A robot's lower arm is an open tray on one side, with leads and plugs in it. It needs a lid that comes off for service. Datum: the tray's seam plane, with the shoulder axis as origin and the elbow axis 270 mm up.

- Tray outline at the seam: 74 mm radius round the shoulder, 60 mm round the elbow, a straight back, and a hollow front of 560 mm radius. The lid continues this outline.
- A lip on the tray stands 9 mm above the seam, 2.8 mm inside the outline.
- M3 threads in the lip, 5.5 mm above the seam: two in the front, 25 and 235 mm up the arm, and two in the back, 28.8 and 238.5 mm up. Each is square to the outline, and the heights are where its axis crosses the outline.
- Contents: plugs and their leads up to 24 mm above the seam within 40 mm of the shoulder axis; other leads and brackets up to 15 mm elsewhere.
- The lid may stand at most 35 mm above the seam.
- Dry room; no load but handling.
- 500 a year.

This lid carries no load but has a dished shape, so it is injection moulded in ABS with a 2.5 mm wall, or 2 to 3 mm in the bevel and 2.1 mm at the two ends of the skirt.

The skirt rises 12 mm from the seam with 1.2° of draft. Along the sides it goes over the 9 mm lip with 0.3 mm to spare at the seam and about 0.1 mm at the lip's top. Across the 148 mm width that is just enough: a spread of 0.1% in the shrinkage of ABS takes 0.07 mm off each side. Lengthwise it is too little: the same spread takes 0.4 mm off the 404 mm length, or 0.2 mm at each end, and the cover would jam on the lip. So the inside of the skirt bows out round the shoulder and the elbow, by 0.4 mm at the two ends. The skirt is 2.1 mm thick there, with about 0.5 mm to spare at the lip's top, and keeps its 2.5 mm at the screws. Four countersunk M3 screws pass through the skirt into the lip, so the broad face stays plain.

Above the skirt a bevel about 30 mm wide leads up to a flat 30 mm above the seam. Its inside is at 27.5 mm, which leaves 3.5 mm over the plugs at the shoulder. From 70 mm up the arm the flat falls by 0.8° towards the elbow, where the contents are lower. All the walls open towards the seam, so the cover leaves a plain two-part mould. The screw holes cross that direction and are drilled afterwards in a jig.

The part in build123d (millimetres):

```python
"""Far arm cover. The seam plane lies at y = 80 and the cover stands off it along +Y; the shoulder axis is the y axis, and the elbow
axis is at z = 270. It is made as the mirror image of the near cover, which closes the arm's other side at y = -80."""

import math
from typing import NamedTuple
from build123d import *

ARM_LENGTH = 270
DRAFT = 1.2
COVER_WALL = 2.5
DRILL_POINT = math.tan(math.radians(20))
PITCH = {3: 0.5, 4: 0.7, 5: 0.8, 6: 1.0, 8: 1.0, 12: 1.0}  # M8 and M12 are fine threads
CLEARANCE = {3: 3.4, 4: 4.5, 5: 5.5, 6: 6.6, 10: 11}
COUNTERBORE = {3: 6, 4: 8, 5: 10, 10: 18}
SHOULDER_R, ELBOW_R, ARM_HOLLOW_R = 74, 60, 560
ARM_SEAM = 80
ARM_LIP = 89
ARM_OUTER = 110
ARM_BEVEL, ARM_CREASE, ARM_FALL = 30, 70, 0.8  # the cover's flat falls by ARM_FALL degrees above the crease
ARM_COVER_EASE = 0.4  # the room in the cover's skirt reaches so much further at both ends, for the spread in the shrinkage of ABS
ARM_COVER_SCREWS = (25, 235)  # heights on the front; on the back, lengths along it from the end of the shoulder's radius


def facing(way, x=0.0, y=0.0, z=0.0):
    """The plane through a point that looks along "+X", "-Y" and so on."""
    normal = [0, 0, 0]
    normal["XYZ".index(way[1])] = 1 if way[0] == "+" else -1
    return Plane((x, y, z), x_dir=(0, 1, 0) if way[1] == "X" else (1, 0, 0), z_dir=normal)


def polar(r, angle):
    return r * math.cos(math.radians(angle)), r * math.sin(math.radians(angle))


def slope(length, angle=DRAFT):
    return abs(length) * math.tan(math.radians(angle))


def revolved(points):
    """A solid of revolution about z through (radius, z) points."""
    with BuildPart() as part:
        with BuildSketch(Plane.XZ):
            Polygon(*[p for p, q in zip(points, [*points[1:], points[0]]) if math.dist(p, q) > 1e-6], align=None)
        revolve(axis=Axis.Z)
    return part.part


class Holes(NamedTuple):
    """A pattern of like holes that go into a plane."""

    plane: Plane
    spots: list
    d: float  # the thread's size if tapped
    depth: float
    kind: str = "drilled"  # or "tapped", "reamed", "faced" (flat at the bottom)
    blind: bool = False
    head: tuple = ()  # counterbore (diameter, depth) or countersink (diameter,)
    above: float = 0.6  # metal over the plane that the hole also passes
    run_out: float = 3  # pitches drilled under a blind thread
    point: float = DRILL_POINT

    @property
    def pitch(self):
        return PITCH[self.d]

    @property
    def drill_d(self):
        return self.d - self.pitch if self.kind == "tapped" else round(self.d - 0.2, 1) if self.kind == "reamed" else self.d

    @property
    def drill_depth(self):
        return self.depth + self.blind * (self.run_out * self.pitch if self.kind == "tapped" else self.kind == "reamed")

    def places(self, lift=0.0):
        return [self.plane.location * Pos(u, v, lift) for u, v in self.spots]

    def threads(self):
        return [{"male": False, "d": self.d, "pitch": self.pitch, "from": list(p.position), "to": list(q.position)}
                for p, q in zip(self.places(), self.places(-self.depth))]

    def cutters(self):
        r, core, above = self.d / 2, self.drill_d / 2, self.above
        if len(self.head) == 2:
            mouth = [(self.head[0] / 2, above), (self.head[0] / 2, -self.head[1]), (r, -self.head[1])]
        else:
            mouth = [(self.head[0] / 2 + above, above), (r, r - self.head[0] / 2)] if self.head else [(r, above)]
        end = [(core, -self.depth), (core, -self.drill_depth), (0, -self.drill_depth - self.point * core)] if self.blind else [(0, -self.depth)]
        cutter = revolved([(0, above), *mouth, (r, -self.depth), *end])
        return [place * cutter for place in self.places()]


def cleared(plane, spots, size, depth, sunk=0.0, countersunk=False):
    head = (round(2.24 * size + 0.1, 1),) if countersunk else (COUNTERBORE[size], sunk) if sunk else ()
    return Holes(plane, spots, CLEARANCE[size], depth, head=head)


def machine(*features):
    for feature in features:
        add(feature.cutters(), mode=Mode.SUBTRACT)


def dish(outline, levels):
    """A cover's smooth body. outline(inset, height) gives a closed row of edges and the faces that cap it;
    levels are (inset, height, blend), and a corner between two levels is blended over that length."""
    runs, last = [], Vector(levels[0][:2])
    for before, level, after in zip(levels, levels[1:], levels[2:]):
        corner = Vector(level[:2])
        a, b = (corner + (Vector(p[:2]) - corner).normalized() * level[2] for p in (before, after))
        runs += [(last, a), (a, (a + b) / 4 + corner / 2, b)] if level[2] else [(last, corner)]
        last = b
    if (Vector(levels[-1][:2]) - last).length > 1e-6:
        runs.append((last, Vector(levels[-1][:2])))
    faces = [f for run in runs for f in Shell.make_loft([outline(p.X, p.Y)[0] for p in run], ruled=len(run) == 2).faces()]
    faces += outline(*levels[0][:2])[1] + outline(runs[-1][-1].X, runs[-1][-1].Y)[1]
    solid = Solid(Shell(faces))
    return solid.fix() if solid.volume > 0 else Solid(Shell([-f for f in faces]))


ARM_TAPER = math.degrees(math.asin((SHOULDER_R - ELBOW_R) / ARM_LENGTH))
HOLLOW_Z = ((ARM_HOLLOW_R + SHOULDER_R) ** 2 - (ARM_HOLLOW_R + ELBOW_R) ** 2 + ARM_LENGTH**2) / (2 * ARM_LENGTH)
HOLLOW = Vector(math.sqrt((ARM_HOLLOW_R + SHOULDER_R) ** 2 - HOLLOW_Z**2), HOLLOW_Z)  # centre of the hollow front edge
ARM_BACK, ARM_UP = Vector(polar(1, 180 - ARM_TAPER)), Vector(polar(1, 90 - ARM_TAPER))


def arm_runs(inset, ease=0.0):
    """The lower arm's outline as lines (two points) and arcs (three), from the crease round the shoulder and on round the elbow.
    The ease bows its two ends out."""
    r0, r1, r2, top = SHOULDER_R - inset, ELBOW_R - inset, ARM_HOLLOW_R + inset, Vector(0, ARM_LENGTH)
    on_hollow = lambda p: HOLLOW + (p - HOLLOW).normalized() * r2
    rise = ARM_CREASE - HOLLOW.dot(ARM_UP)
    back, front = ARM_BACK * r0 + ARM_UP * ARM_CREASE, HOLLOW + ARM_UP * rise + ARM_BACK * math.sqrt(r2**2 - rise**2)
    a, b, c, d = ARM_BACK * r0, on_hollow(Vector(0, 0)), on_hollow(top), top + ARM_BACK * r1
    return [(back, a), (a, Vector(0, -r0 - ease), b), (b, on_hollow((b + front) / 2), front), (front, on_hollow((front + c) / 2), c),
            (c, top + Vector(0, r1 + ease), d), (d, back)]


def joined(runs):
    return [Edge.make_line(*run) if len(run) == 2 else Edge.make_three_point_arc(*run) for run in runs]


def raised(inset, high, wall):
    """The levels at which a cover's bevel meets its raised flat."""
    return [(inset + wall / 3, high)] if wall else [(inset - 0.8, high - 1.2, 0), (inset - 0.2, high)]


def arm_cover_body(wall=0.0):
    """The near cover, or the room inside it, standing on its rim at z = 0."""
    high, skirt = ARM_OUTER - ARM_SEAM - wall, ARM_LIP - ARM_SEAM + 3 - 0.75 * wall
    ease = ARM_COVER_EASE if wall else 0  # it fades out up the bevel

    def outline(inset, z):
        share = min(max(z - skirt - 2, 0) / (high - skirt - 2), 1)
        runs = [[Vector(p.X, p.Y, z - share * slope(max(p.dot(ARM_UP) - ARM_CREASE, 0), ARM_FALL)) for p in run]
                for run in arm_runs(inset, ease * (1 - share))]
        edges, crease = joined(runs), Edge.make_line(runs[0][0], runs[3][0])
        return Wire(edges), [Face(Wire([*half, crease])) for half in (edges[:3], edges[3:])] if share else [Face(Wire(edges))]

    return dish(outline, [(wall, 0), (wall + slope(skirt), skirt, 3 - 0.6 * wall), *raised(ARM_BEVEL, high, wall)])


def cover_screw_planes(side):
    """Where the screws of an arm cover bear on its skirt: two on the straight back, two on the hollow front."""
    y = side * (ARM_LIP - 3.5)
    back = [(ARM_BACK * (SHOULDER_R - 0.1) + ARM_UP * z, ARM_BACK) for z in ARM_COVER_SCREWS]
    ways = [Vector(math.sqrt(ARM_HOLLOW_R**2 - (HOLLOW.Y - z) ** 2), HOLLOW.Y - z).normalized() for z in ARM_COVER_SCREWS]
    front = [(HOLLOW - way * (ARM_HOLLOW_R + 0.1), way) for way in ways]
    return [Plane((p.X, y, p.Y), x_dir=(0, 1, 0), z_dir=(n.X, 0, n.Y)) for p, n in back + front]


ARM_COVER_FACE = facing("-Y", y=-ARM_SEAM)


def skirt_holes(side):
    return [cleared(plane, [(0, 0)], 3, COVER_WALL + 1, countersunk=True) for plane in cover_screw_planes(side)]


def make_near_arm_cover():
    with BuildPart() as cover:
        add(ARM_COVER_FACE * arm_cover_body())
        add(ARM_COVER_FACE * arm_cover_body(COVER_WALL), mode=Mode.SUBTRACT)
        machine(*skirt_holes(-1))
    return cover.part


with BuildPart() as cover:
    mirror(make_near_arm_cover(), about=Plane.XZ)

result = cover.part
```
